Piston for a 16 mm bore, 10,000 a year, two to a product. Working pressure is 0.7 MPa from either side, proof 1.05 MPa.

It carries one double-acting seal, 16 × 10 × 2.2 mm. It screws onto the rod's M4 stud against the end of a 9.9 mm spacer, and the stud reaches 6.4 mm beyond that spacer. At the end of the stroke a urethane washer, 11 × 7 mm, waits 7.5 mm behind the spacer's end; the piston must not touch it while the outer stops are fitted.

When the air pulls the rod back, 121 N pass through the thread. The rod is held by a spanner at its far end, so the piston must be turned from its rear face, inside the bore's diameter. It is secured with thread adhesive. The bore is hard anodised and greased.

The load is small and the piece moves, so it is 6061-T6 bar, turned and anodised.

The diameter is 15.85 mm, which leaves 0.075 mm a side, so the seal and not the metal normally meets the bore. The length is 7 mm, 0.5 mm short of the urethane washer. The seal groove lies in the middle, 10 mm at its floor and 2.5 mm wide for the 2.2 mm seal, with 2.25 mm of metal on each side.

The M4 thread runs right through. About 5.6 mm of it engage, so the pull shears roughly π × 4 × 5.6 = 70 mm², under 2 MPa.

For tightening there are two 2 mm holes, 1.5 mm deep, in the rear face for a pin wrench. They sit 3.75 mm from the axis, between thread and groove floor, and end before the groove begins.

The model, in CadQuery:

```python
"""Piston."""

import math
import cadquery as cq

SIDES = (1, -1)
LEAD_IN = 0.3
DRILL_POINT = 140
BORE = 16
STUD = 4
PISTON, PISTON_LENGTH = 15.85, 7
PISTON_GROOVE, PISTON_GROOVE_WIDTH = 10, 2.5
WRENCH_HOLE, WRENCH_X, WRENCH_DEPTH = 2, 3.75, 1.5  # for a pin wrench


def point_of(d):
    return d / 2 / math.tan(math.radians(DRILL_POINT / 2))


def drilled(d, depth):
    """The room of a hole that goes down from z = 0."""
    return (
        cq.Workplane("XZ")
        .polyline([(0, 0), (d / 2, 0), (d / 2, -depth), (0, -depth - point_of(d))])
        .close()
        .revolve(360, (0, 0, 0), (0, 1, 0))
    )


groove = (
    cq.Workplane("XY")
    .workplane(offset=PISTON_LENGTH / 2)
    .circle(BORE / 2)
    .circle(PISTON_GROOVE / 2)
    .extrude(PISTON_GROOVE_WIDTH / 2, both=True)
)

piston = (
    cq.Workplane("XY")
    .circle(PISTON / 2)
    .extrude(PISTON_LENGTH)
    .edges("%CIRCLE")
    .chamfer(LEAD_IN)
    .cut(groove)
    .cut(cq.Workplane("XY").circle(STUD / 2).extrude(PISTON_LENGTH))
    .faces("<Z")
    .edges(cq.selectors.RadiusNthSelector(0))
    .chamfer(LEAD_IN)
)
for s in SIDES:
    piston = piston.cut(
        drilled(WRENCH_HOLE, WRENCH_DEPTH).translate((s * WRENCH_X, 0, PISTON_LENGTH))
    )

result = piston
```
